Please design the insulating body of a 12 kV outdoor fuse cutout. It holds the live fuse hardware away from an earthed bracket.

Three steel inserts are set into it in cement. Measured from the middle of the body, two sit 163 mm either way and point toward the fuse. The third sits at the middle and points the opposite way. The end inserts have flat shanks, 28 mm across the body and 8 along it. The middle one is a 16 mm round shank with a 28 × 8 mm paddle. All reach 8 mm past the body's axis, and none may turn or pull out.

Creepage from either end insert to the middle one must be at least 240 mm, and air clearance 120 mm. A falling fuse holder puts an estimated 150 N·m couple on one end insert. A 168 N pull at the other end must hardly move it, because it carries a contact.

A terminal passes close by: beyond 172 mm from the middle, stay within 35 mm radius, and end by 184 mm. Rain, ice, −40 to +40 °C. 20,000 a year.

Creepage in rain and stiffness between the inserts decide this part. Porcelain gives both. Silicone sheds on a 16 mm glass-fibre rod would let the end move 168 × 163³/(3 × 40,000 × 3,217) = 1.9 mm.

The body is turned from green clay, glazed and fired, 360 mm long on a 60 mm core. The 150 N·m couple puts 150,000/(π × 60³/32) = 7 MPa in that core. Each half has five 91 mm sheds and one of 75 mm, for about 270 mm of creepage. Shed roots are rounded, since sharp ones would start cracks in drying and firing.

The cavities are oblong, so a flat shank cannot turn in its cement. They are 36 × 16 mm at the ends and 36 × 24 mm at the middle, where the shank is round and thicker. Their floors lie 12 mm past the axis, 4 mm beyond the inserts. The deepest 12 mm is undercut by 3 mm at each end of the oblong, which locks the cement in. Beyond the end cavities 9 mm of wall remains, and that is the weak spot. The shank sits in 37 mm of cement, so the 150 N·m couple presses it on the wall with about 150,000/(37 × 2/3) = 6,100 N. Taken as a strip 18.5 mm high, built in at both ends of the 36 mm cavity, the wall sees 6,100 × 36/12/(18.5 × 9²/6) = 73 MPa. Common quartz porcelain bears only about 50 MPa unglazed and would crack there. The body is therefore of alumina porcelain, type C 130 of IEC 60672, with a bending strength of at least 140 MPa unglazed, 1.9 times what the wall sees. It is dearer and somewhat heavier than quartz porcelain.

The model, in CadQuery:

```python
"""Insulator, of alumina porcelain C 130 (at least 140 MPa in bending, unglazed)."""

import math

import cadquery as cq

HALF_LENGTH, CORE_R, WAIST_R, WAIST_HALF = 180, 30, 40, 32
SHED_R, SMALL_SHED_R, SHEDS, FIRST_SHED, SHED_PITCH, SHED_ROOT, SHED_TIP = 45.5, 37.5, 5, 47, 17, 12, 6
INSULATOR_END = [(140, 32, 2), (144, 36.5, 3), (HALF_LENGTH, 33.5, 7)]
END_CAVITY = 16
MID_CAVITY = 24
CAVITY_L = 36
CAVITY_PAST = 12
UNDERCUT, UNDERCUT_H = 3, 12  # locks the cement in the porcelain
INSERT_X = 163


def turned(corners):
    """A solid turned about X from its corners, (x, y, radius) between two plain ends (x, y)."""
    profile = cq.Workplane("XY").moveTo(*corners[0])
    for before, (x, y, radius), after in zip(corners, corners[1:-1], corners[2:]):
        corner = cq.Vector(x, y)
        back = (cq.Vector(*before[:2]) - corner).normalized()
        ahead = (cq.Vector(*after[:2]) - corner).normalized()
        setback = radius / math.tan(back.getAngle(ahead) / 2)
        start, end = corner + back * setback, corner + ahead * setback
        profile = profile.lineTo(start.x, start.y).tangentArcPoint((end.x, end.y), relative=False)
    return profile.lineTo(*corners[-1]).close().revolve(360, (0, 0, 0), (1, 0, 0))


def cavity(wide, level=60):
    """An oblong cavity along Y, undercut at both ends of its floor."""
    room = (
        cq.Workplane("ZX")
        .workplane(offset=-CAVITY_PAST)
        .slot2D(CAVITY_L + 2 * UNDERCUT, wide)
        .extrude(UNDERCUT_H)
        .faces("<Y")
        .edges()
        .fillet(3)
    )
    shaft = (
        cq.Workplane("ZX")
        .workplane(offset=UNDERCUT_H - CAVITY_PAST)
        .slot2D(CAVITY_L, wide)
        .extrude(CAVITY_PAST + level - UNDERCUT_H)
    )
    return room.union(shaft)


half = [(WAIST_HALF, WAIST_R, 7), (WAIST_HALF + 3, CORE_R, 3)]
for x in range(FIRST_SHED, FIRST_SHED + SHEDS * SHED_PITCH, SHED_PITCH):
    half += [(x - SHED_ROOT / 2, CORE_R, 2.8), (x - SHED_TIP / 2, SHED_R, 3.4), (x + SHED_TIP / 2, SHED_R, 3.4), (x + SHED_ROOT / 2, CORE_R, 2.8)]
x += SHED_PITCH
half += [(x - SHED_ROOT / 2, CORE_R, 2.8), (x - 2, SMALL_SHED_R, 3), (x + 2, SMALL_SHED_R, 3), (x + 5, 32, 2), *INSULATOR_END, (HALF_LENGTH, 0)]

insulator = turned(half[::-1] + [(-x, *rest) for x, *rest in half])
for x in (-INSERT_X, INSERT_X):
    insulator = insulator.cut(cavity(END_CAVITY).translate((x, 0, 0)))
insulator = insulator.cut(cavity(MID_CAVITY).rotate((0, 0, 0), (1, 0, 0), 180))

result = insulator
```
